A robot's base has a connector box at the back, and this plate closes it and carries the plugs; 400 are needed a year, for indoor cells with paint mist. From the middle of the box's face (x across, y up), the frame measures 200 x 220 mm outside (224 mm high in the middle, from the casting's draft) and 164 x 184 mm inside, with M5 threads at (±89, ±99) and (±90, −30). A 220 V power connector, whose earth contact also has to earth the plate, sits at (57, 22), with a 33 x 107 mm insert and M4 screws on 32 x 130 mm, a signal connector at (−57, 35), with a 33 x 80 mm insert and M4 screws on 32 x 103 mm, and behind the plate a circuit board hangs from M3 screws on 90 x 54 mm about (−20, −54); the connectors are fitted from outside and plugged by hand.

Everything here is a flat pattern of holes, so the plate is laser cut from S235 and painted. The M4 threads are masked from the paint, because the power connector's earth reaches the plate through its housing and screws; that path is measured before the power goes on. It measures 200 x 220 mm, with 8 mm corners, and so meets the frame at the corners; in the middle of the top and bottom the frame stands 2 mm past it.

The thickness comes from the connectors. Their M4 screws need a thread in the plate itself, because nuts behind it would be out of reach once the box is closed. At 4 mm there are more than five turns of the 0.7 mm pitch, and the plate stays stiff when a hood is pushed on.

The two windows are 35 x 109 and 35 x 82 mm, 1 mm clear of the inserts all round. The six frame screws pass 5.5 mm holes and the four board screws 3.4 mm holes. The board's screws lie below the signal connector's window and beside the power connector's, so the inserts don't meet them.

The part in CadQuery (millimetres):

```python
"""Connector plate."""

import cadquery as cq

CLEAR = {2: 2.4, 3: 3.4, 4: 4.5, 5: 5.5, 6: 6.6, 8: 9, 10: 11, 12: 13.5}


def corners_of(dx, dy, x=0, y=0):
    return [(x + u * dx / 2, y + v * dy / 2) for u, v in ((1, 1), (-1, 1), (-1, -1), (1, -1))]


CONNECTOR = dict(at=(-57, 35), insert=(33, 80), spots=(32, 103), screw=4)
INLET = {**CONNECTOR, "at": (57, 22), "insert": (33, 107), "spots": (32, 130)}
CONNECTORS = (INLET, CONNECTOR)
BOX_W = 200
BOX_H = 220
BOX_ROUND = 8
LID_T = 4
LID_SPOTS = corners_of(BOX_W - 22, BOX_H - 22) + corners_of(BOX_W - 20, 0, 0, -30)[:2]
LID_SCREW = 5
BOARD = dict(at=(-20, -54), spots=(90, 54))  # encoder battery board
BOARD_SPOTS = corners_of(*BOARD["spots"], *BOARD["at"])
CONNECTOR_TAPS = [spot for sizes in CONNECTORS for spot in corners_of(*sizes["spots"], *sizes["at"])]

plate = (
    cq.Workplane("XY")
    .box(BOX_W, BOX_H, LID_T, centered=(True, True, False))
    .edges("|Z")
    .fillet(BOX_ROUND)
    .faces(">Z")
    .workplane(origin=(0, 0, LID_T))
    .pushPoints(LID_SPOTS)
    .hole(CLEAR[LID_SCREW])
    .pushPoints(BOARD_SPOTS)
    .hole(CLEAR[3])
    .pushPoints(CONNECTOR_TAPS)
    .hole(CONNECTOR["screw"])
)

for sizes in CONNECTORS:
    window = (
        cq.Workplane("XY")
        .center(*sizes["at"])
        .rect(sizes["insert"][0] + 2, sizes["insert"][1] + 2)
        .extrude(LID_T)
        .edges("|Z")
        .fillet(2)
    )
    plate = plate.cut(window)

result = plate
```
